Housing of a liquid-filled dial gauge, 0.2 kg at most. Datum: the gauge's axis, and the back face F of the socket's flange, which bears on the case's inside.

- Stem: axis 30 mm below, neck 25 mm. Its O-ring, of 2 mm cord, lies in a 22.1 mm groove, 1.8 to 4.3 mm behind F, and wants 20% squeeze. Spanner flats start 5.5 mm behind F.
- Two M4 screws enter the flange from behind, 21 mm to each side of the stem, over 7 mm sealing washers.
- Dial: 96.5 mm across, up to 27.3 mm in front of F.
- Window seal: O-ring 101 x 2.5 mm on a flat rim 30 mm in front of F. A bezel is rolled under that rim.
- Rubber plug on top, 15 mm in front of F: 12 mm hole, flat seat for a 15 mm head.
- If the pressure tube splits, about 2 bar inside.
- Oil mist, splashes, jolts, -10 to +50 °C.
- 20,000 a year.

Weight decides the wall. Stainless 304, drawn 1 mm thick, comes to about 0.14 kg, does not rust and polishes well. At 20,000 a year the press tools pay.

The cup is 100 mm across, so its 98 mm bore clears the dial. Its rim flares to 106 mm, which seats the window seal in front and gives the bezel an edge behind.

Sheet this thin has no depth for a stem seal, so a collar is drawn outward. Its 25.3 mm bore leaves the cord 1.6 mm, the 20% squeeze asked for. It ends 5 mm behind the flange face, just short of the spanner flats.

On top, a flat 16.7 mm wide is pressed into the round wall, because the plug's head would not seal on a curve.

The broad back is the weak spot. As a clamped disc it would see 0.75 x 0.2 x 49² / 1² = 360 MPa at 2 bar, so it will bulge. Ductile steel should stretch rather than break, but that must be tested.

The part in CadQuery (millimetres):

```python
"""Case. z = 0 is the outside of its back, 1 mm behind F; z runs toward the window, y up."""

from math import radians, tan
import cadquery as cq

CASE_D, CASE_T, CASE_H = 100, 1, 31
CASE_CORNER, FLARE_R, RIM_D = 2, 1.2, 106
COLLAR_BORE, COLLAR_H, COLLAR_R = 25.3, 5, 0.8  # drawn outward round the stem, as the stem seal's seat
CASE_SCREW_HOLE = 4.3
FILL_D, FILL_Z = 12, 16
FILL_Y, FILL_FLAT_Z, FILL_RAMP = 49.3, 24.5, 20  # a flat drawn in the wall seats the plug
STEM_Y = -30  # EN 837-1 lower back connection
FLANGE_R = 17
CASE_SCREW_X = 21
EAR_HOLES = [(-CASE_SCREW_X, 0), (CASE_SCREW_X, 0)]
CASE_SCREWS = [(x, y + STEM_Y) for x, y in EAR_HOLES]


def outline(corners):
    """A face from corners (x, y) and rounded corners (x, y, radius)."""
    points = [corner[:2] for corner in corners]
    sketch = cq.Sketch().polygon([*points, points[0]])
    for corner in corners:
        if len(corner) == 3:
            x, y, radius = corner
            sketch = sketch.reset().vertices(cq.selectors.NearestToPointSelector((x, y, 0))).fillet(radius)
    return sketch.reset()


def turned(corners):
    """A body of revolution about z from a half section (r, z)."""
    return cq.Workplane("XZ").placeSketch(outline(corners)).revolve(360, (0, 0, 0), (0, 1, 0))


def case_section():
    """The case's inner and outer line, from the axis to the rim."""
    inner_r, outer_r = CASE_D / 2 - CASE_T, CASE_D / 2
    inner = [(0, CASE_T), (inner_r, CASE_T, CASE_CORNER), (inner_r, CASE_H, FLARE_R + CASE_T), (RIM_D / 2, CASE_H)]
    outer = [(0, 0), (outer_r, 0, CASE_CORNER + CASE_T), (outer_r, CASE_H - CASE_T, FLARE_R), (RIM_D / 2, CASE_H - CASE_T)]
    return inner, outer


def case_body(section, inset, top):
    """All that lies within one of the case's lines, less the flat for the fill plug; inset is that line's depth under the outside."""
    y, z = FILL_Y - inset, FILL_FLAT_Z + inset * tan(radians(FILL_RAMP / 2))
    corner_r = CASE_CORNER + CASE_T - inset
    flat = outline([(y - 2 * corner_r, inset - 1), (y - 2 * corner_r, inset), (y, inset, corner_r), (y, z),
                    (y + 1, z + 1 / tan(radians(FILL_RAMP))), (y + 1, inset - 1)])
    return turned([*section, *top]).cut(cq.Workplane("YZ").placeSketch(flat).extrude(FILL_D, both=True))


def collar_section(depth):
    """The collar's inner and outer line, from the case's back to a depth under its inside."""
    bore_r, outer_r = COLLAR_BORE / 2, COLLAR_BORE / 2 + CASE_T
    inner = [(FLANGE_R, CASE_T), (bore_r, CASE_T, COLLAR_R + CASE_T), (bore_r, CASE_T - depth)]
    outer = [(FLANGE_R, 0), (outer_r, 0, COLLAR_R), (outer_r, CASE_T - depth)]
    return inner, outer


inner, outer = case_section()
case = case_body(outer, 0, [inner[-1], (0, CASE_H)])
case = case.cut(case_body(inner, CASE_T, [(RIM_D / 2, CASE_H + 1), (0, CASE_H + 1)]))

inner, outer = collar_section(COLLAR_H)
case = (
    case
    .cut(cq.Workplane("XY").center(0, STEM_Y).circle(FLANGE_R - 1).extrude(CASE_T))
    .union(turned(outer + inner[::-1]).translate((0, STEM_Y, 0)))
    .cut(cq.Workplane("XY").pushPoints(CASE_SCREWS).circle(CASE_SCREW_HOLE / 2).extrude(CASE_T))
    .cut(cq.Workplane("XZ", origin=(0, 0, FILL_Z)).circle(FILL_D / 2).extrude(-CASE_D))
)

result = case
```
